- Left-hand propeller for the port pod of an underwater vehicle. A right-hand one on the other side cancels its torque.
- Datum: the hub's front face, on the shaft's axis.
- Shaft taper: 22 mm at the datum, 1:16, narrowing aft. A washer and an M16 nut press the hub on from 56 mm aft.
- Key: 6 mm wide and 40 mm long, centred 28 mm aft, its top 12.5 mm from the axis.
- A fixed shroud of 266 mm bore surrounds it. Fixed arms end 3 mm ahead of the datum.
- The motor gives 16 N m at 1,200 rpm, 30 N m for some seconds, both ways.
- The vehicle should make 5 knots. Sea water, sand and weed.
- 12 a year.

Bronze stands sea water and sand without paint. Twisted blades are investment cast to shape, and then only the hub is faced, reamed and broached.

The propeller is 260 mm across, which leaves 3 mm to the shroud. Its pitch is also 260 mm. At 20 turns a second that is 5.2 m/s, twice the 2.6 m/s of 5 knots, so the blades still push hard at speed. How well this pitch loads the motor is to be tested.

Four blades widen toward the tip, where the close shroud keeps water from spilling round them. They thicken toward the root, where they bend most, and join the hub in a 2 mm blend.

The hub is 60 mm across. Thrust ahead drives it further onto the taper. At 30 N m the key presses with 30 / 0.0101 = 3 kN on about 2.4 × 34 mm of keyway side, or 37 MPa. Over the keyway 17 mm of bronze remain.

The model, in build123d:

```python
"""Left main propeller. Z runs aft from the middle of the hub, so the brief's datum, the hub's front face, lies at Z = -28."""

from build123d import *

SIDES = (-1, 1)
MAIN_HUB = (206, 262)
MAIN_HUB_R = 30
MAIN_PROP_R = 130
MAIN_PITCH = 260
MAIN_BLEND = 2
SEAL_SHAFT_R, TAPER = 11, 1 / 16  # the propeller sits on the marine taper of SAE J755
MAIN_BLADE = ((24, 10, 13), (50, 21, 9), (78, 32, 6.5), (105, 41, 5), (132, 45, 3.6))  # radius, half width across the shaft, thickness along it
PROP_KEY = (6, 6, 40, 3.5)


def sharp_edges(part):
    faces = part.faces()
    normals = [[face.normal_at(edge @ 0.5) for face in faces if edge in face.edges()] for edge in part.edges()]
    return [edge for edge, pair in zip(part.edges(), normals) if len(pair) == 2 and pair[0].dot(pair[1]) < 0.95]


def blade_slope(r, pitch, hand):
    return hand * pitch / (2 * 3.1416 * r)


def propeller(rows, pitch, tip_r, hub_r, hub, hand, blend=0):
    """Four blades of even pitch on a hub; hand is 1 for a right-hand screw."""
    with BuildPart() as blade:
        for r, half, thick in rows:
            rise, land = half * blade_slope(r, pitch, hand), 0.9
            with BuildSketch(Plane.YZ.offset(r)):
                with BuildLine():
                    faces = [ThreePointArc((-half, s * land - rise), (0, s * thick / 2), (half, s * land + rise)) for s in SIDES]
                    Line(faces[0] @ 0, faces[1] @ 0)
                    Line(faces[0] @ 1, faces[1] @ 1)
                make_face()
        loft()
        Cylinder(tip_r, 200, mode=Mode.INTERSECT)
    with BuildPart() as part:
        Cylinder(hub_r, hub[1] - hub[0])
        with PolarLocations(0, 4):
            add(blade.part)
        if blend:
            fillet([e for e in sharp_edges(part.part) if abs(e.center().Z) < (hub[1] - hub[0]) / 2 - 1 and abs(Vector(tuple(e @ 0.5)[:2]).length - hub_r) < 0.01], blend)
    return part.part


def taper_r(z):
    return SEAL_SHAFT_R - (z - MAIN_HUB[0]) * TAPER / 2


KEYWAY_TO = 10 + PROP_KEY[1] - PROP_KEY[3] + 0.3
hand = -1

length = MAIN_HUB[1] - MAIN_HUB[0]
with BuildPart() as part:
    add(propeller(MAIN_BLADE, MAIN_PITCH, MAIN_PROP_R, MAIN_HUB_R, MAIN_HUB, hand, MAIN_BLEND))
    Cone(taper_r(MAIN_HUB[0]), taper_r(MAIN_HUB[1]), length, mode=Mode.SUBTRACT)
    Box(KEYWAY_TO, PROP_KEY[0], length, align=(Align.MIN, Align.CENTER, Align.CENTER), mode=Mode.SUBTRACT)

result = part.part
```
